The tail of an underwater vehicle is a square aluminium tube, 100 mm wide with an 8 mm wall, that stands out from a motor housing. This part joins the two, and must keep the tube in line with the motor shaft.

- The housing's end face is 184 mm in diameter, with four M10 threads on a 156 mm circle, opposite the tube's flat sides.
- On that face stands a round nose, 70 mm in diameter and 15 mm long, true to the shaft.
- The motor shaft passes through the middle. Behind the nose a coupling, 45 mm in diameter, joins it to the propeller shaft, which runs in a bush about 1 m further aft. The tube comes off over both.
- Two rudders push sideways with 180 N each, 0.69 m behind the housing's face.
- The tube must come off for service, and is joined to this part for good.
- Seawater. Four a year.

Two rudders make 2 × 180 × 0.69 = 248 N m, which is roughly 1.6 kN on the most loaded M10 screw. That is a light load, so alignment governs.

The ring is 184 mm across and 15 mm thick, of 6061-T6, which welds to the tube. Its 70.1 mm bore fits over the housing's nose with 0.05 mm all round. On the other side a spigot of 83 mm, 4 mm high, enters the tube's 84 mm opening and centres it for welding.

Welding pulls parts out of true. So the blank is laser-cut with metal to spare, and the spigot milled. The face and bore are finished, and the screw holes drilled, only after the tube is welded on. The tube has 0.5 mm of play each way on the spigot, and holes drilled earlier could be off by all the play that the screws have. Four 11 mm holes lie on the 156 mm circle. There the screw heads stand 20 mm clear of the tube's sides, which leaves room for the weld.

CAD program (build123d, mm):

```python
"""Boom flange. Its spigot centres the boom, the square tube, for welding; face, bore and screw holes are then cut true to the boom."""

import math
from collections import namedtuple
from build123d import *

PITCH = {3: 0.5, 4: 0.7, 5: 0.8, 6: 1, 8: 1.25, 10: 1.5, 12: 1.75, 16: 1.5}
CLEAR = {3: 3.4, 5: 5.5, 6: 6.6, 8: 9, 10: 11, 12: 13.5, 16: 16.5}
SUNK_HEAD = 2.24  # ISO 10642, times the thread's size
DOWN = (0, 0, -1)
ON_BASE = (Align.CENTER, Align.CENTER, Align.MIN)
HANGING = (Align.CENTER, Align.CENTER, Align.MAX)
Bore = namedtuple("Bore", "at along d depth kind sink", defaults=("plain", 0))


def clearance(spots, along, m, wall, sunk=False):
    """Through holes for screws of size m."""
    return [Bore(at, along, CLEAR[m], wall, "plain", SUNK_HEAD * m * sunk) for at in spots]


def polar(r, angle, z):
    return (r * math.cos(math.radians(angle)), r * math.sin(math.radians(angle)), z)


def bolt_circle(pcd, count, z, first=0):
    return [polar(pcd / 2, first + 360 * k / count, z) for k in range(count)]


CAN_D = 184
CAN_NOSE_D = 70
BOOM_FLANGE_T = 15
BOOM_PCD = 156
BOOM_SPIGOT = (83, 4)


def bore(holes):
    """Cuts a table of holes into the part in hand."""
    for hole in holes:
        with Locations(Plane(hole.at, z_dir=-Vector(hole.along)).offset(1)):
            Cylinder(hole.d / 2, hole.depth + (1 if hole.kind == "blind" else 1.5), align=HANGING, mode=Mode.SUBTRACT)
        with Locations(Plane(hole.at, z_dir=hole.along)):
            if hole.sink:
                Cone(hole.sink / 2, 0, hole.sink / 2, align=ON_BASE, mode=Mode.SUBTRACT)
            if hole.kind == "blind":
                core, deep = (hole.d - PITCH[hole.d]) / 2, hole.depth + 3 * PITCH[hole.d]
                Cylinder(core, deep, align=ON_BASE, mode=Mode.SUBTRACT)
                with Locations((0, 0, deep)):
                    Cone(core, 0, 0.6 * core, align=ON_BASE, mode=Mode.SUBTRACT)


def annulus(outer, inner, z=0):
    with BuildSketch(Plane.XY.offset(z)) as ring:
        Circle(outer / 2)
        Circle(inner / 2, mode=Mode.SUBTRACT)
    return ring.sketch


BOOM_FLANGE_BORE = CAN_NOSE_D + 0.1
BOOM_FLANGE_HOLES = clearance(bolt_circle(BOOM_PCD, 4, BOOM_FLANGE_T), DOWN, 10, BOOM_FLANGE_T)

with BuildPart() as flange:
    extrude(annulus(CAN_D, BOOM_FLANGE_BORE), amount=BOOM_FLANGE_T)
    extrude(annulus(BOOM_SPIGOT[0], BOOM_FLANGE_BORE, BOOM_FLANGE_T), amount=BOOM_SPIGOT[1])
    bore(BOOM_FLANGE_HOLES)

result = flange.part
```
